Two upright steel tubes, 102 deep with 4 mm walls and outer corners rounded to 8 mm, form the lift bar of a vacuum glass lifter. They stand 334 mm apart and their lower ends are open. We need a piece that joins them near those ends and keeps them from spreading.

Heights are from the tubes' lower end. The load, up to 14 kN a side, hangs 24 mm inside each tube's centreline. The next cross-piece starts at 451, so the ends spread with about 0.9 kN.

Room: moving parts reach up to 30, and an equipment tray starts at 124. Filters 28 mm across hang 114 mm either side of the middle. They leave 15 mm of depth next to the tubes' glass-side face.

The piece also carries a clamp for two cables, held by one M3 screw 72 left of the middle at height 64. It works outdoors. Forty a year.

The spreading force is small, so the joint to the tubes matters more than the section. I cut a flat plate of S355 by laser, 6 mm thick and 334 long, and weld it between the tubes. S355 welds readily to them. The tubes' rounded corners take 8 of the 15 mm beside the filters, which leaves 7 mm of flat wall. So the plate is set 8 mm in from the tubes' glass-side face, and its 6 mm clear the filters by just 1 mm.

At the tubes the plate runs from height 36 to 114, which gives 78 mm of weld on each side against racking. The lower edge rises to 52 between the ends, with rounded corners of 40. That leaves 62 mm in the middle and more room above the moving parts. Even there 0.9 kN over 62 x 6 mm is about 2 MPa. The top stays 10 mm under the tray.

One M3 thread at 72 left, height 64, takes the cable clamp. Six millimetres is ample thread for it, so no nut is needed behind.

The part in FreeCAD (millimetres):

```python
"""Lower tie."""

import math
import FreeCAD as App
import Part
from FreeCAD import Vector

UPRIGHT_X = 205
UPRIGHT_W = 76
BAR_BOTTOM = 186
BAR_IN = UPRIGHT_X - UPRIGHT_W / 2
SHELF_T = 6
TIE_CLAMP = (-72, 250)

# Hollow corner at (x, y), between the level edge and the slope to the bar
x, y, r = 100, 52, 40
low, top = 36, 114
turn = math.atan2(y - low, BAR_IN - x)
setback = r * math.tan(turn / 2)
start = Vector(x - setback, y, 0)
middle = Vector(start.x + r * math.sin(turn / 2), y - r + r * math.cos(turn / 2), 0)
end = Vector(x + setback * math.cos(turn), y - setback * math.sin(turn), 0)


def opposite(point):
    """The same point on the left half."""
    return Vector(-point.x, point.y, point.z)


sides = Part.makePolygon([
    end,
    Vector(BAR_IN, low, 0),
    Vector(BAR_IN, top, 0),
    Vector(-BAR_IN, top, 0),
    Vector(-BAR_IN, low, 0),
    opposite(end),
])
sketch = Part.Wire([
    Part.LineSegment(opposite(start), start).toShape(),
    Part.Arc(start, middle, end).toShape(),
    *sides.Edges,
    Part.Arc(opposite(end), opposite(middle), opposite(start)).toShape(),
])

part = Part.Face(sketch).extrude(Vector(0, 0, SHELF_T))
bore = Part.makeCylinder(3 / 2, SHELF_T + 2, Vector(TIE_CLAMP[0], TIE_CLAMP[1] - BAR_BOTTOM, -1))

result = part.cut(bore)
Part.show(result)
```
